Bottles and tools for the cook, up to 5 kg, stand in this open tray on the front of a grill cart. Take the middle of its back face, at the underside, as the datum. It hangs on two legs, each 40 mm wide and centred 312 mm left and right, by M6 screws at heights of 38 and 86 mm. Separate end plates, with outer faces at ±333 mm, close the ends. Each has tabs lying inside on the back and the floor, with 2.7 mm rivet holes at ±324 mm: two in the back at heights of 55 and 93 mm, and one in the floor 82 mm forward. People brush past its edges, and it stands in the rain. Production is 20,000 a year.

The tray is one strip of 0.8 mm DC01, folded twice: a back wall 104 mm high that covers both pairs of screws, a floor 102 mm deep, and a front lip 33 mm high to keep bottles in. Both upper edges are hemmed inward, so hands meet a round fold, and the hems stiffen the long edges.

Five drain slots of 46 × 8 mm lie 14 mm from the back. They make that line the weakest, with 434 mm of sheet left. With 50 N spread over the floor, 43 N lies in front of it at a mean 44 mm: 1,900 Nmm over 46 mm3 is 41 MPa, before the ends help. DC01 yields at 140 MPa or more.

The strip is 664 mm long and stops just inside the end plates, which cover the cut ends of its front lip. Those of the back wall and floor stay bare at ±332 mm, and left as sheared they would be sharp enough to cut a passing hand. So they are deburred on the flat blank, with both edges broken by about 0.2 mm, before it is folded and coated. Powder also covers a broken edge better than a sharp one, which counts in the rain. All holes are pierced flat, clear of the folds. Powder coating follows folding.

The part in FreeCAD (millimetres):

```python
"""Tray. Its back is at y = 0, its underside at z = 0."""

import math

import FreeCAD as App
import Part
from FreeCAD import Vector

SHEET = 0.8
HEM = 4  # flat of a folded edge
M6_HOLE = 6.6
SIDES = (-1, 1)
LEG_X = 312
TRAY_X = 333
TRAY_D = 102
TRAY_BACK = 104
TRAY_FRONT = 33
TRAY_BOLTS = (38, 86)
RIVET_HOLE = 2.7
RIVET_X = 324
RIVET_Z = (55, 93)

# where the folds of the hems begin
front_fold = TRAY_FRONT - 1.5 * SHEET
back_fold = TRAY_BACK - 1.5 * SHEET

# middle of the bends, measured from the outer faces of the sheet
outer_mid = 2 * SHEET - 2 * SHEET * math.sqrt(0.5)
inner_mid = 2 * SHEET - SHEET * math.sqrt(0.5)

# bent sheet seen end on: the outer side from front to back, then the inner side
# (y, z) of the end of each line, or of the middle and end of each arc
outline = [
    [(-TRAY_D + 3 * SHEET, front_fold)],
    [(-TRAY_D + 1.5 * SHEET, TRAY_FRONT), (-TRAY_D, front_fold)],
    [(-TRAY_D, 2 * SHEET)],
    [(-TRAY_D + outer_mid, outer_mid), (-TRAY_D + 2 * SHEET, 0)],
    [(-2 * SHEET, 0)],
    [(-outer_mid, outer_mid), (0, 2 * SHEET)],
    [(0, back_fold)],
    [(-1.5 * SHEET, TRAY_BACK), (-3 * SHEET, back_fold)],
    [(-3 * SHEET, back_fold - HEM)],
    [(-2 * SHEET, back_fold - HEM)],
    [(-2 * SHEET, back_fold)],
    [(-1.5 * SHEET, TRAY_BACK - SHEET), (-SHEET, back_fold)],
    [(-SHEET, 2 * SHEET)],
    [(-inner_mid, inner_mid), (-2 * SHEET, SHEET)],
    [(-TRAY_D + 2 * SHEET, SHEET)],
    [(-TRAY_D + inner_mid, inner_mid), (-TRAY_D + SHEET, 2 * SHEET)],
    [(-TRAY_D + SHEET, front_fold)],
    [(-TRAY_D + 1.5 * SHEET, TRAY_FRONT - SHEET), (-TRAY_D + 2 * SHEET, front_fold)],
    [(-TRAY_D + 2 * SHEET, front_fold - HEM)],
    [(-TRAY_D + 3 * SHEET, front_fold - HEM)],
]

tray_end = TRAY_X - 1  # cut ends deburred on the flat blank, edges broken by 0.2 (not drawn)
edges = []
start = Vector(-tray_end, *outline[-1][-1])
for step in outline:
    points = [start] + [Vector(-tray_end, y, z) for y, z in step]
    curve = Part.Arc(*points) if len(points) == 3 else Part.LineSegment(*points)
    edges.append(curve.toShape())
    start = points[-1]
tray = Part.Face(Part.Wire(edges)).extrude(Vector(2 * tray_end, 0, 0))

bolt_holes = [
    Part.makeCylinder(M6_HOLE / 2, SHEET, Vector(s * LEG_X, 0, z), Vector(0, -1, 0))
    for s in SIDES
    for z in TRAY_BOLTS
]

# drain slots
slot_r = 8 / 2
slot_x = 46 / 2 - slot_r
slot = Part.Wire([
    Part.LineSegment(Vector(-slot_x, -slot_r, 0), Vector(slot_x, -slot_r, 0)).toShape(),
    Part.Arc(
        Vector(slot_x, -slot_r, 0), Vector(slot_x + slot_r, 0, 0), Vector(slot_x, slot_r, 0)
    ).toShape(),
    Part.LineSegment(Vector(slot_x, slot_r, 0), Vector(-slot_x, slot_r, 0)).toShape(),
    Part.Arc(
        Vector(-slot_x, slot_r, 0), Vector(-slot_x - slot_r, 0, 0), Vector(-slot_x, -slot_r, 0)
    ).toShape(),
])
drain_slot = Part.Face(slot).extrude(Vector(0, 0, SHEET))
drain_slots = [drain_slot.translated(Vector(i * 143, -14, 0)) for i in range(-2, 3)]

back_rivets = [
    Part.makeCylinder(RIVET_HOLE / 2, SHEET, Vector(s * RIVET_X, 0, z), Vector(0, -1, 0))
    for s in SIDES
    for z in RIVET_Z
]
floor_rivets = [
    Part.makeCylinder(RIVET_HOLE / 2, SHEET, Vector(s * RIVET_X, -0.8 * TRAY_D, 0))
    for s in SIDES
]

result = tray.cut(bolt_holes + drain_slots + back_rivets + floor_rivets)
Part.show(result)
```
